The steering handle of a cleaning robot folds on a bolt between two uprights; this is the right one. Datum: the bolt's axis on the centreline; x aft, y right, z up.

- Handle and friction washer end at y = 26.6, where this part begins.
- Bolt: M8 at x = 0, z = 0.
- Two 8 mm pins hold the raised handle: a stop at (18.6, 10.2) and a removable lock at (−7.7, 19.8), both (x, z).
- Deck below: z = −184, M6 threads at x = −41, −12 and 17, y = 42.6, screwed from above.
- It passes a slot in the top cover at z = −19 to −15: x = −20 to 30, y = 25.6 to 32.6.
- Load: 200 N at 373 mm from the bolt, held by a pin whose push has a lever of 16 mm about it; the two uprights share it.
- 300 a year; visible above the cover.

The short lever at the pins governs. The load on a pin is 200 × 373 / 16 = 4.66 kN, half of it on each upright. In 5 mm steel an 8 mm pin then bears with 2,330 / (8 × 5) = 58 MPa, comfortable for S235. Aluminium would wear sooner where the lock pin goes in and out.

One bend makes an L. The wall rises 26.6 mm from the centreline, and the foot turns outward, so its three screws can be reached from above. The foot is 80 mm long, to spread the handle's moment along the deck.

Above, the slot allows 50 mm, so the wall narrows to 46 mm and leaves 2 mm at each end. The visible corners are rounded to 8 and 9 mm.

The pin holes have 0.2 mm play and the bolt hole 0.3 mm, as the lock pin must slide in by hand. The blank is laser-cut in the flat, but without the foot's three screw holes: their edges lie only 2.7 mm from the bend, which would pull them oval, so they are drilled from below after bending. The part is then powder-coated with the bolt and pin holes plugged, as 0.06 to 0.1 mm of powder on their walls would take 0.12 to 0.2 mm off the play.

The model, in build123d:

```python
"""Right cheek: the upright to the right of the handle, which is called the stem here.

The origin is on the floor between the robot's drive wheels, so the bolt's axis lies at x = 238, z = 612.
"""

from functools import cache
from build123d import *

SIDES = (-1, 1)  # left, right
UP = (0, 0, 1)
AFT = (1, 0, 0)
RIGHT = (0, 1, 0)
CLEAR = {3: 3.4, 4: 4.5, 5: 5.5, 6: 6.6, 8: 9, 10: 11}  # ISO 273 clearance holes
FAR = 500  # beyond every piece


def place(point, way=UP, across=None):
    """A place at the point, with its z axis along the way."""
    return Location(Plane(point, across or (RIGHT if abs(way[0]) == 1 else AFT), way))


def section_x(x):
    """Sketch plane with (y, z) coordinates; extrusions run toward +x."""
    return Plane.YZ.offset(x)


HINGE_X = 238
STEM_Z = 612
STEM_W = 50
STEM_H = 20
STEM_SWING = 110
HINGE_PIN = 8
FRICTION_T = 1.6
UPPER_DECK_Z = 422
UPPER_DECK_T = 6
UPPER_DECK_TOP = UPPER_DECK_Z + UPPER_DECK_T
CHEEK_Y, CHEEK_T, CHEEK_R, CHEEK_FOOT, CHEEK_BASE = STEM_W / 2 + FRICTION_T, 5, 18, 26, 80
CHEEK_REAR, CHEEK_TOP = HINGE_X + 28, STEM_Z + 29
STEM_STOP_REACH, STEM_STOP_D = 16, 8  # the raised stem stands between a fixed pin behind it and a lock pin in front
LOCK_PLAY = 0.05
STEM_STOP, STEM_LOCK = (place(Vector(HINGE_X, y, STEM_Z) + Vector(-STEM_STOP_REACH, 0, off).rotate(Axis.Y, STEM_SWING), RIGHT)
                        for y, off in ((0, (STEM_H + STEM_STOP_D) / 2), (CHEEK_Y + CHEEK_T, -(STEM_H + STEM_STOP_D) / 2 - LOCK_PLAY)))
CHEEK_SCREWS = [place((CHEEK_REAR - CHEEK_BASE / 2 + k * 29, s * (CHEEK_Y + 16), UPPER_DECK_TOP + CHEEK_T)) for s in SIDES
                for k in (-1, 0, 1)]


def rounded(points, radii):
    """A polygon with a radius at each corner (one number serves for all, 0 leaves a corner sharp)."""
    radii = radii if isinstance(radii, (list, tuple)) else [radii] * len(points)
    clockwise = sum(a[0] * b[1] - b[0] * a[1] for a, b in zip(points, [*points[1:], points[0]])) < 0
    face = Face(Wire.make_polygon([Vector(*p) for p in (points[::-1] if clockwise else points)]))
    for point, radius in zip(points, radii):
        if radius:
            face = face.fillet_2d(radius, [face.vertices().sort_by_distance(Vector(*point))[0]])
    return face


def beside(points, distance, closed=False):
    """The polyline that runs at a distance to the left of the points."""
    spots = [Vector(*p) for p in points]
    ways = [(b - a).normalized() for a, b in zip(spots, spots[1:] + spots[:closed])]
    lefts = [Vector(-w.Y, w.X) for w in ways]
    pairs = zip(lefts[-1:] + lefts, lefts) if closed else zip(lefts[:1] + lefts, lefts + lefts[-1:])
    return [tuple(p + (a + b) * (distance / (1 + a.dot(b))))[:2] for p, (a, b) in zip(spots, pairs)]


def folded(points, t, r=None):
    """Section of a bent sheet: one face follows the points, the metal lies to their left; r is the inner radius."""
    r = r or t
    turns_left = [(b[0] - a[0]) * (c[1] - b[1]) > (b[1] - a[1]) * (c[0] - b[0]) for a, b, c in zip(points, points[1:], points[2:])]
    near, far = [r + t * left for left in turns_left], [r + t * (not left) for left in turns_left]
    return rounded([*points, *beside(points, t)[::-1]], [0, *near, 0, 0, *far[::-1], 0])


def pad(plane, faces, depth, mode=Mode.ADD, both=False, draft=0):
    """Sketches the faces on the plane and extrudes them."""
    with BuildSketch(plane) as sketch:
        add(faces)
    extrude(sketch.sketch, depth, dir=plane.z_dir, both=both, taper=draft, mode=mode)


def trim(plane, faces):
    """Keeps what lies within the faces, seen square to the plane."""
    pad(plane, faces, 2 * FAR, Mode.INTERSECT, True)


def holes(places, d, reach=20):
    """A hole along each place's z axis, reaching so far to either side of it."""
    with Locations(*places):
        Cylinder(d / 2, 2 * reach, mode=Mode.SUBTRACT)


@cache
def make_right_cheek():
    """Stands on the upper deck and reaches through the top to the stem's pin."""
    front, rear, foot, top = HINGE_X - CHEEK_R, CHEEK_REAR, UPPER_DECK_TOP, CHEEK_TOP
    with BuildPart() as cheek:
        pad(section_x(rear), folded([(CHEEK_Y, top + 2), (CHEEK_Y, foot), (CHEEK_Y + CHEEK_FOOT, foot)], CHEEK_T), -CHEEK_BASE)
        outline = [(rear - CHEEK_BASE, foot), (rear, foot), (rear, top - 10), (front, top + 2), (front, STEM_Z - 40),
                   (rear - CHEEK_BASE, foot + 30)]
        trim(Plane.XZ, rounded(outline, [0, 0, 8, 9, 0, 0]))
        holes([place((HINGE_X, CHEEK_Y, STEM_Z), RIGHT)], HINGE_PIN + 0.3)
        holes([STEM_STOP, STEM_LOCK], STEM_STOP_D + 0.2, FAR)
        holes(CHEEK_SCREWS, CLEAR[6], 6)
    return cheek.part


result = make_right_cheek()
```
